Design the panel that holds the switchgear inside one end of a machine cabinet. It stands upright against two 50 mm square posts whose centres are 850 mm apart. The datum is midway between the posts, at mid-height of their fixing points, which lie 150 mm above and below on each post and take M6.

It carries about 3 kg:
- a 35 mm top-hat rail on two M5 screws, at -240 and +160 mm across and 90 mm up;
- a servo drive on two M5, at +60 across, 2 and 168 mm down;
- a mains filter on two M5, at -231 and -129 across, 90 mm down.

There is room for 900 mm across, 220 mm down and 300 mm up. The back can't be reached once the panel is in. It needs a protective earth connection of its own. Dry, fan-cooled air; 50 a year.

Nothing here is heavy, so a flat sheet will do: 890 x 380 mm, 2.28 mm thick, laser cut in one pass with no bends. Galvanised DX51D needs no paint, and bare zinc makes good contact at the earth stud.

The length ends 5 mm inside the posts' outer sides and leaves 20 mm from each fixing hole's centre to the edge. The height keeps 22 mm below the drive's lowest screw.

Because the back is out of reach, all six device holes are 6.4 mm for M5 clinch nuts, pressed in before the panel is fitted. Each device then comes off from the front with one tool. The four post holes are for M6: two round ones of 7 mm at the left end, and two slots, 7 mm high and 10 mm across, at the right. Round holes at both ends would take up only 1 mm either way in the posts' spacing, and a welded frame of this size can be 2 mm out even in the closest class of ISO 13920; with the slots the panel takes up 2.5 mm. A 5 mm hole at -300 across, 20 mm down takes a pressed earth stud, clear of rail and filter.

The model, in build123d:

```python
"""Chassis, drawn lying flat about the datum: x runs across, y up, and z from the posts toward the devices."""

from dataclasses import dataclass
from build123d import *

HALF_LENGTH = 943  # inside the skins
FRAME_SHIM = 2  # at each end; the packs are picked to suit the frame as welded
CHASSIS_SKIN = 2.28
TUBE = 50
RAIL_Y = 425
CORNER_X = HALF_LENGTH - FRAME_SHIM - TUBE / 2
CHASSIS_SCREW_Z = (215, 515)
CHASSIS_SLOT = (10, 7)  # across and up; at the right end, for the scatter of the welded posts' spacing
CHASSIS_AT, CHASSIS_SIZE = (CORNER_X - TUBE / 2, 365), (890, 380)  # its place along the cabinet and above the ground; its width and height
DIN_RAIL_AT = (-40, 90)
DIN_RAIL_SCREWS = 200
DRIVE_AT = (60, -85)
DRIVE_FEET = (0, 83)
FILTER_AT = (-180, -90)
FILTER_FEET = (51, 0)
CHASSIS_EARTH = (-300, -20)
PITCH = {2.5: 0.45, 3: 0.5, 4: 0.7, 5: 0.8, 6: 1, 8: 1.25}
CLINCH_NUT = {4: (5.4, 7.9), 5: (6.4, 8.7)}  # hole, body
STUD_D = 5


@dataclass(frozen=True)
class Bore:
    """Like holes. Each place lies on the surface, with its z pointing out of the metal."""

    places: list
    d: float
    depth: float
    tap: bool = False
    ream: bool = False
    blind: bool = False
    sink: float = 0
    fine: float = 0  # the pitch, if it isn't the coarse one

    @property
    def pitch(self):
        return self.fine or PITCH[self.d]

    @property
    def drilled(self):
        """The depth of the drill's full diameter."""
        return self.depth + (2 * self.pitch if self.tap else 1 if self.ream else 0) * self.blind


def drill(*bores):
    for bore in bores:
        r, over = bore.d / 2, 0.2
        mouth = [(r, r - bore.sink / 2), (bore.sink / 2 + over, over)] if bore.sink else [(r, over)]
        pilot_r = r - (bore.pitch / 2 if bore.tap else 0.1)
        floor = [(0, -bore.drilled), (pilot_r, -bore.drilled), (pilot_r, -bore.depth)] if bore.drilled > bore.depth else [(0, -bore.depth)]
        cutter = revolve(shape([*floor, (r, -bore.depth), *mouth, (0, over)]), Axis.Z, mode=Mode.PRIVATE)
        with Locations(*bore.places):
            add(cutter, mode=Mode.SUBTRACT)


def broken(points):
    """A profile in which each corner (r, z, c) has a chamfer of c."""
    out = []
    for before, point, after in zip(points[-1:] + points[:-1], points, points[1:] + points[:1]):
        corner = Vector(point[:2])
        ends = [corner + (Vector(other[:2]) - corner).normalized() * point[2] for other in (before, after)] if len(point) == 3 else [corner]
        out += [(round(p.X, 4), round(p.Y, 4)) for p in ends]
    return out


def shape(points, plane=Plane.XZ, corner=0):
    """A polygon as a sketch; on XZ it is the half section of a turned piece."""
    with BuildSketch(plane) as sketch:
        Polygon(*broken(list(points)), align=None)
        if corner:
            fillet(sketch.vertices(), corner)
    return sketch.sketch


def feet(at, spread, z):
    return [Pos(at[0] + x, at[1] + y, z) for x in sorted({-spread[0], spread[0]}) for y in sorted({-spread[1], spread[1]})]


CHASSIS_SCREWS = feet((0, 0), (RAIL_Y, CHASSIS_SCREW_Z[1] - CHASSIS_AT[1]), CHASSIS_SKIN)
CHASSIS_NUTS = [p for unit in ((DIN_RAIL_AT, (DIN_RAIL_SCREWS, 0)), (DRIVE_AT, DRIVE_FEET), (FILTER_AT, FILTER_FEET)) for p in feet(*unit, CHASSIS_SKIN)]


def mounting_bores(screws, nuts, earth):
    return [Bore(screws, 7, CHASSIS_SKIN), Bore(nuts, CLINCH_NUT[5][0], CHASSIS_SKIN), Bore([Pos(*earth, CHASSIS_SKIN)], STUD_D, CHASSIS_SKIN)]


def chassis_bores():
    """The post holes at the left end are round; those at the right end are slots."""
    return mounting_bores(CHASSIS_SCREWS[:2], CHASSIS_NUTS, CHASSIS_EARTH)


size = CHASSIS_SIZE
thickness = CHASSIS_SKIN
bores = chassis_bores()
corner = 5

with BuildPart() as blank:
    with BuildSketch():
        RectangleRounded(*size, corner)
        with Locations(*[(p.position.X, p.position.Y) for p in CHASSIS_SCREWS[2:]]):
            SlotOverall(*CHASSIS_SLOT, mode=Mode.SUBTRACT)
    extrude(amount=thickness)
    drill(*bores)

result = blank.part
```
